At the inboard end of each drive wheel's shaft, the bearing housing needs a cover that the shaft can pass through. Make 120 a year.

Datum is the housing's outer face, a 200 mm flange with a 125 mm bore. Inside the bore, the bearing's outer ring lies 7 mm below the face and must be able to move 3 mm toward the cover, but no farther. A circlip of 80 mm outside diameter turns with the shaft, 4.5 to 7 mm below the face.

The shaft is 70 mm in diameter here and takes a lip seal 70 x 90 x 10. M10 bolts pass through the cover on a 172 mm circle at 0, 60, 90, 120, 180, 240 and 300 degrees.

A gearbox case stands 26 mm off the datum; stay 5 mm clear of it, bolt heads included. Grease inside, dust outside.

The cover has to do two exact things: stop the bearing's ring at the right place and hold the seal centred on the shaft. A spigot of 124.85 mm does both. It centres the cover in the 125 mm bore, and its length of 4 mm leaves exactly 3 mm to the ring.

A raised middle, 124 mm across, brings the height to 16 mm, which gives the seal a 90 mm seat 13 mm deep. The flange round it is only 8 mm thick, so the bolt heads end about 17 mm off the datum and keep clear of the gearbox. Behind the seal the bore opens to 108 mm, so nothing touches the turning circlip.

All seven holes are 11 mm. I turn the cap from a C45 disc and cut the spigot and the seal's seat in the same chucking, as their common centre is what the seal depends on.

The model, in build123d:

```python
"""Inner cap."""

import math
from build123d import *

ON_PLANE = (Align.CENTER, Align.CENTER, Align.MIN)
CLEAR = {4: 4.5, 5: 5.5, 6: 6.6, 8: 9, 10: 11, 12: 13.5, 16: 17.5, 20: 22}  # clearance holes
BEARING_OD = 125
BEARING_W = 31
CAP_SEAL_OD = 90
FLOAT = 3
HOUSING_SEAT = 21
FLANGE_D = 200
FLANGE_T = 20
CAP_PCD = 172
HOUSING_BOLT_ANGLES, CAP_BOLT_ANGLES = (0, 60, 120, 180), (90, 240, 300)
CAP_T = 8
CAP_ROOM = 108
CAP_DOME = 124
CAP_H = 16
CAP_SPIGOT = FLANGE_T + HOUSING_SEAT - BEARING_W
LEAD_IN = 1


def ring(pcd, count, start=0):
    return [(pcd / 2 * math.cos(math.radians(start + 360 * k / count)), pcd / 2 * math.sin(math.radians(start + 360 * k / count))) for k in range(count)]


def turned(*outline):
    """A round body from the corners (diameter, z) of its half section; a third number is a chamfer there."""
    corners = []
    for before, corner, after in zip(outline[-1:] + outline[:-1], outline, outline[1:] + outline[:1]):
        here = Vector(corner[0] / 2, corner[1])
        corners += [here + (Vector(other[0] / 2, other[1]) - here).normalized() * corner[2] for other in (before, after)] if len(corner) > 2 else [here]
    with BuildPart() as body:
        with BuildSketch(Plane.XZ):
            Polygon(*[(c.X, c.Y) for c in corners], align=None)
        revolve(axis=Axis.Z)
    return body.part


HOUSING_HOLES, CAP_HOLES = ([ring(CAP_PCD, 1, angle)[0] for angle in angles] for angles in (HOUSING_BOLT_ANGLES, CAP_BOLT_ANGLES))
OUTER_CAP_OUTSIDE = [(BEARING_OD - 0.15, -CAP_SPIGOT, 0.5), (BEARING_OD - 0.15, 0), (FLANGE_D, 0, 0.5), (FLANGE_D, CAP_T, 0.5), (CAP_DOME, CAP_T), (CAP_DOME, CAP_H, 2)]
INNER_CAP_OUTSIDE = [(BEARING_OD - 0.15, 2 * FLOAT - CAP_SPIGOT, 0.5), *OUTER_CAP_OUTSIDE[1:]]
INNER_CAP_INSIDE = [(CAP_SEAL_OD, CAP_H, LEAD_IN), (CAP_SEAL_OD, 3), (CAP_ROOM, 3), (CAP_ROOM, 2 * FLOAT - CAP_SPIGOT, 0.5)]


def bolted_round(cap_hole, *outline):
    """Four bolts pass through cap and housing into the bracket that carries the housing; three more keep the cap on the housing when wheel, shaft and housings are out of the bracket."""
    with BuildPart() as piece:
        add(turned(*outline))
        for d, places in ((CLEAR[10], HOUSING_HOLES), (cap_hole, CAP_HOLES)):
            with Locations(*places):
                Cylinder(d / 2, FLANGE_T, align=ON_PLANE, mode=Mode.SUBTRACT)
    return piece.part


result = bolted_round(CLEAR[10], *INNER_CAP_OUTSIDE, *INNER_CAP_INSIDE)
```
